Piston rod for the hydraulic cylinders that swing a folding machine's apron.

Distances run from the pin in the cylinder's base:
- The cylinder's bore is 63 mm; its floor is at 132 mm. The piston is 32 mm thick and must come home to the floor.
- The clevis pin is at 681 mm retracted and 1053 mm extended. The clevis seats on the rod 69 mm short of its pin.
- Piston, clevis, guide and seals are made or bought to suit the rod, in standard sizes.
- The floor has a bore 16 mm in diameter and 25 mm deep, which leads to the oil port. The rod must throttle the oil there over the last part of the way home.
- Push 28 kN at 90 bar, pull 14 kN.
- Dusty workshop; the rod runs through a seal and a wiper.
- 300 a year.

Buckling settles the diameter. Taken as a plain 1053 mm strut between pins, a 25 mm rod buckles at 36 kN, too close to the 28 kN push. A 32 mm rod holds 96 kN.

From clevis shoulder to piston face it measures 480 mm, which brings the piston within about 0.2 mm of the floor. So the piston's nut can't stand proud. The rod steps to a 22 mm seat and an M20 × 1.5 thread that ends level with the piston's face, with the nut sunk in a pocket. The push enters through the shoulder, at about 86 MPa.

Beyond the thread, a 15.7 mm spigot reaches 18 mm into the 16 mm bore and throttles the oil. The other end has an M24 × 2 thread, 30 mm long, for the clevis. A cone behind the piston's seat leads the seals on.

I turn it from C45, then grind and hard chrome the shank, so that dust doesn't score it and the seals last.

The model, in build123d:

```python
"""Fold rod, along z: z = 0 is the shoulder that the clevis seats on, not the pin in the cylinder's base; the piston's end points to -z."""

from build123d import *

PLAY = 0.06
ROD_D = 32
ROD_THREAD = (24, 2)
ROD_THREAD_L = 30
FOLD_ROD_L = 480
CUSHION_D = 15.7
CUSHION_L = 18
PISTON_L = 32
PISTON_BORE = 22
NUT_POCKET = (44, 15)
PISTON_THREAD = (20, 1.5)
Z = Vector(0, 0, 1)


def aim(at, way):
    """A place whose z points along way."""
    return Plane(at, z_dir=way).location


CUT = Mode.SUBTRACT
ON_BASE = (Align.CENTER, Align.CENTER, Align.MIN)


def oblong(u0, u1, v0, v1, *radius):
    return [(u0, v0, *radius), (u1, v0, *radius), (u1, v1, *radius), (u0, v1, *radius)]


def boss(places, along, d, length, mode=Mode.ADD):
    with Locations(*[aim(p, along) for p in places]):
        Cylinder(d / 2, length, align=ON_BASE, mode=mode)


def drill(places, along, d, depth, blind=False, counterbore=None, countersink=None):
    boss(places, along, d, depth, CUT)
    if blind:
        with Locations(*[aim(Vector(p) + along * depth, along) for p in places]):
            Cone(d / 2, 0, 0.3 * d, align=ON_BASE, mode=CUT)
    if counterbore:
        boss(places, along, *counterbore, CUT)
    if countersink:
        with Locations(*[aim(p, along) for p in places]):
            Cone(countersink / 2, d / 2, (countersink - d) / 2, align=ON_BASE, mode=CUT)


def turned(rows, mode=Mode.ADD):
    """Revolves an outline of (radius, z) about z."""
    with BuildSketch(Plane.XZ) as outline:
        Polygon(*rows, align=None)
    revolve(outline.sketch, Axis.Z, mode=mode)


def grooves(outside=(), inside=()):
    """Turned grooves about z, each as (start, width, diameter)."""
    for start, width, d in outside:
        turned(oblong(d / 2, d, start, start + width), CUT)
    for start, width, d in inside:
        drill([Z * start], Z, d, width)


def rod_reliefs(length):
    return [(NUT_POCKET[1] - 2 - length, 3, 17.7), (0, 4, 21)]


length = FOLD_ROD_L
cushion = CUSHION_L

r, seat, nut_end, eye_end = (ROD_D - PLAY) / 2, (PISTON_BORE - 0.04) / 2, PISTON_THREAD[0] / 2, ROD_THREAD[0] / 2
step, shoulder = NUT_POCKET[1] + 1 - length, PISTON_L - length
with BuildPart() as piece:
    turned([(0, -length), (nut_end - 1.2, -length), (nut_end, 1.2 - length), (nut_end, step), (seat - 0.5, step), (seat, step + 1.5), (seat, shoulder), (r - 1, shoulder), (r, shoulder + 4),
            (r, -1), (r - 0.5, 0), (eye_end, 0), (eye_end, ROD_THREAD_L - 1.5), (eye_end - 1.5, ROD_THREAD_L), (0, ROD_THREAD_L)])
    grooves(rod_reliefs(length))
    if cushion:
        tip = -length - cushion
        turned([(0, tip), (CUSHION_D / 2 - 1, tip), (CUSHION_D / 2, tip + 3), (CUSHION_D / 2, -length), (0, -length)])

result = piece.part
```
